Where a robot arm turns on its base, clamps and screws lie open in a gap 39 mm high. Fingers and cables must be kept out. Datum: the gap's lower edge, z up along the axis.
- Below z = 0 the fixed column is 78 mm in diameter. From there to z = 11 it has a collar of 75.2 mm, with a 3.4 mm hole, 2 mm deep, at z = 7.
- From z = 28 to 39 clamps of 71.8 mm turn with the arm. Above z = 39 the turning link is 78 mm across.
- The part stays with the column and must not turn.
- It goes on last, from the side, with both links in place, and comes off again for service without tools.
- It shows the axis's zero position near the upper edge, 3° round from the collar's hole, counter-clockwise from above.
- Indoor use, no load but touch. 50 a year.

With both links in place only an open ring can go on, so this is a thin ring with one slit of 0.8 mm. To pass the collar sideways it must spring open to a radius of about 52 mm. At 1.6 mm wall the strain is 0.8 × (1/38.2 − 1/52), or 0.6% on average and about twice that opposite the slit, which PA12 takes for the few times that the ring comes off. It is sintered standing, so that it bends within its layers and not across them. The slit is that wide because sintering keeps open only gaps of about 0.5 mm or more: one of 0.4 mm may fuse.

The bore is 74.8 mm on a 75.2 mm collar, so the ring grips lightly, and its slit opens there by π × 0.4, or 1.3 mm: to 2.1 mm from a drawn 0.8. Outside it is 78 mm, which the collar spreads to 78.4, so it stands 0.2 mm proud of column and link. A pip of 2.8 mm opposite the slit sits in the collar's hole and stops it from turning.

The ring is 38.2 mm high, which leaves 0.8 mm to the turning link. Sintering scatters by 0.3 mm, the pip's play lets the ring rise by another 0.3 and paint adds about 0.1: 0.7 mm together, so with a gap of only 0.3 mm it could rub. The clamps turn 1.7 mm inside its bore, which the collar spreads to 75.2 mm. The zero mark is a groove 6 mm long and 0.4 mm deep, 3.2 mm below the upper edge, and still shows after painting. But the turning link has no mark to read it against, and without one the zero cannot be seen. So a line is asked of that link's designer, 1.2 mm wide and 6 mm long, cut up from the link's lower edge, right above the groove when the axis is at zero. It is to be 0.8 mm deep at the edge, since the link's side draws in by about 0.3 mm over that length.

The part in FreeCAD (millimetres):

```python
"""Base band. A slit ring that springs round a joint and hides its screws. A pip keeps it from turning: it sits in a hole of the collar."""

import FreeCAD as App
import Part
from FreeCAD import Vector

J1_SEAMS = (132.5, 171.5)
BASE_BAND_GAP = 0.8  # to the turning link; scatter, the pip's play and paint take up 0.7
COLLAR_D, BAND_D, BAND_SLIT, BAND_GRIP = 75.2, 78, 0.8, 0.4  # a slit under 0.5 may fuse in sintering
PIP_D = 2.8
PIP_H = 1.4
PIP_AT = 7
TICK_SIZE, BASE_TICK = (1.2, 6, 0.4), (3, 32)  # zero marks: width, length, depth; angle and level on the band

width = J1_SEAMS[1] - J1_SEAMS[0] - BASE_BAND_GAP
inside, outside = (COLLAR_D - BAND_GRIP) / 2, BAND_D / 2
chamfer = 0.2

points = [
    (inside, 0),
    (outside - chamfer, 0),
    (outside, chamfer),
    (outside, width - chamfer),
    (outside - chamfer, width),
    (inside, width),
    (inside, 0),
]
profile = Part.Face(Part.makePolygon([Vector(r, 0, z) for r, z in points]))
ring = profile.revolve(Vector(0, 0, 0), Vector(0, 0, 1), 360)

slit = Part.makeBox(outside - inside + 2, BAND_SLIT, width + 2, Vector(-outside - 1, -BAND_SLIT / 2, -1))
ring = ring.cut(slit)

pip = Part.makeCylinder(PIP_D / 2, PIP_H + 0.5, Vector(COLLAR_D / 2 - PIP_H, 0, PIP_AT), Vector(1, 0, 0))
ring = ring.fuse(pip)

tick_width, tick_length, tick_depth = TICK_SIZE
tick_angle, tick_level = BASE_TICK
tick = Part.makeBox(2 * tick_depth, tick_width, tick_length,
                    Vector(outside - tick_depth, -tick_width / 2, tick_level - tick_length / 2))
tick.rotate(Vector(0, 0, 0), Vector(0, 0, 1), tick_angle)
ring = ring.cut(tick)

result = ring
Part.show(result)
```
